- Ends the turning of a robot's column in either direction, softly.
- Datum: column axis at the top of the cast aluminium shelf; x outward, z up.
- A pin on the column, at radius 61, meets a sliding dog 11 thick. The dog is fixed on a rod, 8 across and 80 long, which lies along y at x 79, z 12.
- The dog must give 6 either way against two urethane springs on the rod, each 20 across and 20 long when free.
- The drive can press with 98 N m, which is 1,600 N at the pin.
- The shelf is 16 thick and ends at x 92. It has M5 threads at (68, ±29.5), and may be recessed by up to 5.
- The column's foot, radius 67, turns 20 above the shelf. A reducer flange reaches x 57.5.
- 300 a year, in clean air.

The block is a U, milled from 304: two cheeks 9 thick on a floor 5 thick, with the rod sliding in 8.02 holes through both cheeks.

The cheeks stand 50 apart. The dog and two springs are 51 long when free, so each spring starts 0.5 squeezed and nothing rattles. Over the cheeks the block is 68 wide; when the dog has moved 6, the rod's trailing end is just flush with the outer face and still fully guided.

The spring pushes a cheek 11 above the floor. Less the screw hole, the root is 21.5 × 9: 1,600 × 11 / (21.5 × 9² / 6) = 61 MPa, which 304 bears.

The block is let 4 into the shelf, so the recess's walls take the blow and the two M5 screws only hold it down. Its top, at 18, passes under the column's foot.

CAD program (FreeCAD, mm):

```python
"""Turn stop. Let into the shelf, whose walls take the blow; the dog's rod slides in its cheeks."""

import FreeCAD as App
import Part
from FreeCAD import Vector

CLEAR = {2.5: 2.9, 3: 3.4, 4: 4.5, 5: 5.5, 6: 6.6}
GRIP = 0.02
STOP_BLOCK = dict(start=62, end=89, width=68, corner=4, sunk=4, floor=1, gap=50, height=18, screws=[(68, -29.5), (68, 29.5)])
STOP_ROD = dict(d=8, at=(79, 12))

b = STOP_BLOCK
length = b["end"] - b["start"]
depth = b["sunk"] + b["height"]

stop = Part.makeBox(length, b["width"], depth, Vector(b["start"], -b["width"] / 2, -b["sunk"]))
upright = [e for e in stop.Edges if e.BoundBox.ZLength > depth / 2]
stop = stop.makeFillet(b["corner"], upright)

pocket = Part.makeBox(length, b["gap"], b["height"] - b["floor"], Vector(b["start"], -b["gap"] / 2, b["floor"]))
stop = stop.cut(pocket)

x, z = STOP_ROD["at"]
bore = Part.makeCylinder((STOP_ROD["d"] + GRIP) / 2, b["width"], Vector(x, -b["width"] / 2, z), Vector(0, 1, 0))
stop = stop.cut(bore)

for x, y in b["screws"]:
    stop = stop.cut(Part.makeCylinder(CLEAR[5] / 2, depth, Vector(x, y, -b["sunk"])))

result = stop.removeSplitter()
Part.show(result)
```
